Inside the drive housing of a rail cart, a chain runs from a gearmotor down through the deck. With the housing open for service, fitters work beside it and need a guard on the outer side and above. The gearmotor covers the inner side only in part: behind it the chain's rear run lies open. Datum: the deck's top, the chain's mid-plane, and the middle between the guard's two screws.
- Chain: 45 mm wide. Over the upper sprocket it reaches 39 from an axis 155 above the deck and 74 forward. Tensioning moves that axis up to 18 further forward.
- The deck slot for the chain runs from 46 forward to 140 behind, and 27 to each side of the mid-plane.
- Two M6 threads in the deck stand 220 apart, 146 outside the mid-plane.
- The housing's wall is 152 behind; its lid is 345 up.
- The gearmotor begins 37 inside the mid-plane.
- It lifts off upward. 20 a year.

One sheet with three bends gives a foot, a wall, a roof and a flap at the front. It is 2 mm S235, laser-cut, bent and painted; the guard carries no load.

The wall stands 34 mm outside the chain's mid-plane, which leaves 11 mm to the side of the chain and clears the deck slot. It is 230 high, so the roof passes 34 mm over the chain. The roof ends 26 mm inside the mid-plane. That covers the chain's full width and stops short of the gearmotor.

A length of 290 mm reaches 145 each way. It covers the sprocket even with all the tensioning used up, and the slot's rear end, and leaves 7 mm to the housing wall. The rear end faces the housing wall. Left open, the front end would be a hazard: the gap between wall and gearmotor is 71 mm wide and 228 high, and the chain runs only 32 mm inside it, within reach of a hand. So the wall's front edge has a flap, turned inward as far as the roof reaches, from 7 mm above the deck to 5 mm below the roof. It clears the chain by 12 mm with all the tensioning used up. A 2 mm slit at each end keeps its bend free of the foot's and the roof's. Even with the flap, a hand can reach the chain from above, past the roof's inner edge and behind the gearmotor, and from the gearmotor's side, round the flap's inner edge; when the housing's walls are off too, the rear end is open as well. So the drive is locked off before the housing's lid comes off, and stays so until the lid is back on.

The foot runs 125 mm outward, with two 8 mm holes near its edge, so the M6 screws are reached well away from the chain.

The model, in FreeCAD:

```python
"""Chain guard. x runs to the rear from the middle between the screws, y inward from the wall's outer face, which stands 36 outside the chain's mid-plane, and z up from the deck's top."""

import FreeCAD as App
import Part
from FreeCAD import Vector

GUARD_T, GUARD_L, GUARD_H, GUARD_FOOT, GUARD_ROOF, GUARD_SCREWS, GUARD_SCREW_OUT = 2, 290, 230, 125, 62, 220, 110
HOUSING_HOLE = 8
FLAP_GAP, SLIT_W, SLIT_L = 7, 2, 6  # the flap at the front ends so far from the guard's bottom and top; a slit at each end frees its bend
X, Y, Z = Vector(1, 0, 0), Vector(0, 1, 0), Vector(0, 0, 1)


def both(size):
    return -size / 2, size / 2


def folded(points, thickness, radius, length):
    """A folded sheet, length along x. points: the (y, z) corners of the middle of its thickness."""
    points = [Vector(-length / 2, y, z) for y, z in points]
    ways = [(b - a).normalize() for a, b in zip(points, points[1:])]
    normals = [X.cross(way) for way in ways]
    r = radius + thickness / 2
    sides = []
    for side in both(thickness):
        edges = []
        start = points[0] + normals[0] * side
        for i in range(1, len(points) - 1):
            corner = points[i]
            centre = corner - ways[i - 1] * r + ways[i] * r
            a = corner - ways[i - 1] * r + normals[i - 1] * side
            b = corner + ways[i] * r + normals[i] * side
            middle = centre + (corner - centre).normalize() * (a - centre).Length
            edges.append(Part.LineSegment(start, a).toShape())
            edges.append(Part.Arc(a, middle, b).toShape())
            start = b
        edges.append(Part.LineSegment(start, points[-1] + normals[-1] * side).toShape())
        sides.append(edges)
    ends = []
    for i in (0, -1):
        low, high = [points[i] + normals[i] * side for side in both(thickness)]
        ends.append(Part.LineSegment(low, high).toShape())
    profile = Part.Face(Part.Wire(sides[0] + [ends[1]] + sides[1][::-1] + [ends[0]]))
    return profile.extrude(X * length)


t, front = GUARD_T / 2, -GUARD_L / 2
flap = folded([(front + SLIT_L, t), (front + t, t), (front + t, GUARD_ROOF)], GUARD_T, GUARD_T, GUARD_H - 2 * FLAP_GAP)
guard = folded([(-GUARD_FOOT, t), (t, t), (t, GUARD_H - t), (GUARD_ROOF, GUARD_H - t)], GUARD_T, GUARD_T, GUARD_L)

# the wall's front edge makes room for the flap's bend and its slits
room_h = GUARD_H - 2 * (FLAP_GAP - SLIT_W)
guard = guard.cut(Part.makeBox(2 * SLIT_L, 2 * GUARD_T, room_h, Vector(front - SLIT_L, t - GUARD_T, (GUARD_H - room_h) / 2)))

# keeps hands out of the front end
place = App.Placement(Vector(0, 0, GUARD_H / 2), App.Rotation(Z, X, Y))
guard = guard.fuse(flap.transformed(place.toMatrix())).removeSplitter()

for x in both(GUARD_SCREWS):
    guard = guard.cut(Part.makeCylinder(HOUSING_HOLE / 2, GUARD_T, Vector(x, -GUARD_SCREW_OUT, 0)))

result = guard
Part.show(result)
```
